Two fixed light gates watch a valve shaft through this part: one must see light at each of eight ports, 45° apart, the other at port 1 only.
- Shaft: 6 mm. The part lies against a 15 mm collar with two M2 threads, at 5.2 mm radius and 0°, and at 5.6 mm and 200°. Screw heads are 4 mm.
- With the first thread at 90° the valve stands on a port. The port gate's beam is then at -31.8° and 16.1 mm radius, the home gate's at -6.2° and 13.8 mm. Port 1 comes 135° further on, angles increasing.
- Beam windows are 0.8 x 1.2 mm.
- The gates' gap is 5 mm wide, with its floor 19 mm from the shaft's axis. Frame posts begin at 18.8 mm radius.
- Timing: adjustable by 5° each way after fitting.
- Speed 10 rpm, no load, damp air; 600 a year.

This is a flat pattern with no load, so it is laser-cut from 0.5 mm 304 sheet, tumbled and passivated. The sheet is opaque and leaves ample air in the 5 mm gap.

At 36 mm across, the rim reaches 1.2 mm beyond the outer beam's window and stays 1 mm off the gates' floor and 0.8 off the posts. Eight notches, 1.5 wide, run in from the rim to 15.3 mm radius, so the beam at 16.1 passes. The home window spans 12.4 to 14.5 mm radius round the beam at 13.8. It lies at 128.8°, between two notches, so the rim stays whole beside it.

A 6.2 bore centres the disc on the shaft. The screw holes are arcs, 2.2 wide, that let it turn 5° each way before the screws are locked. They keep the threads' uneven radii and angles, so the disc cannot go on half a turn out.

The model, in CadQuery:

```python
"""Slotted disc."""

import math
import cadquery as cq

BOARD_FLAT = 22  # from the axis to the flat that carries the sensor board
PORTS = 8
PORT_STEP = 360 / PORTS
HOME_TURN = 3 * PORT_STEP  # from where the first thread stands at 90 degrees to port 1
DISC_D = 36
DISC_T = 0.5
DISC_ANGLE = 90
DISC_SCREWS, DISC_HOLE_D = ((5.2, 0), (5.6, 200)), 2.2  # radius and angle: uneven, so the disc fits one way
DISC_TRIM = 5  # the disc turns this far each way in its screw slots, to be timed to the ports
DISC_BORE, NOTCH_W, NOTCH_ROOT, WINDOW_R = 6.2, 1.5, 15.3, (12.4, 14.5)
GATE_BEAM = 8.3
HOME_GATE_Z, PORT_GATE_Z = -1.5, -8.5


def gate_angle(z):
    return math.degrees(math.atan2(z, BOARD_FLAT - GATE_BEAM)) - DISC_ANGLE


NOTCH_FIRST = gate_angle(PORT_GATE_Z)  # a notch stands in the port gate whenever the valve is on a port
WINDOW_ANGLE = gate_angle(HOME_GATE_Z) - HOME_TURN  # the window stands in the home gate on port 1


def polar(radius, angle):
    return cq.Vector(radius * math.cos(math.radians(angle)), radius * math.sin(math.radians(angle)))


disc = cq.Workplane("XY").circle(DISC_D / 2).circle(DISC_BORE / 2).extrude(DISC_T)

for radius, angle in DISC_SCREWS:
    start, end = angle - DISC_TRIM, angle + DISC_TRIM
    inner, outer = radius - DISC_HOLE_D / 2, radius + DISC_HOLE_D / 2
    slot = (
        cq.Workplane("XY")
        .moveTo(*polar(inner, start).toTuple()[:2])
        .threePointArc(polar(inner, angle), polar(inner, end))
        .threePointArc(polar(radius, end) + polar(DISC_HOLE_D / 2, end + 90), polar(outer, end))
        .threePointArc(polar(outer, angle), polar(outer, start))
        .threePointArc(polar(radius, start) + polar(DISC_HOLE_D / 2, start - 90), polar(inner, start))
        .close()
        .extrude(DISC_T)
    )
    disc = disc.cut(slot)

notches = (
    cq.Workplane("XY")
    .polarArray(NOTCH_ROOT, NOTCH_FIRST, 360, PORTS)
    .rect(DISC_D / 2, NOTCH_W, centered=(False, True))
    .extrude(DISC_T)
)
window = (
    cq.Workplane("XY")
    .polarArray(WINDOW_R[0], WINDOW_ANGLE, 360, 1)
    .rect(WINDOW_R[1] - WINDOW_R[0], NOTCH_W, centered=(False, True))
    .extrude(DISC_T)
)

result = disc.cut(notches).cut(window)
```
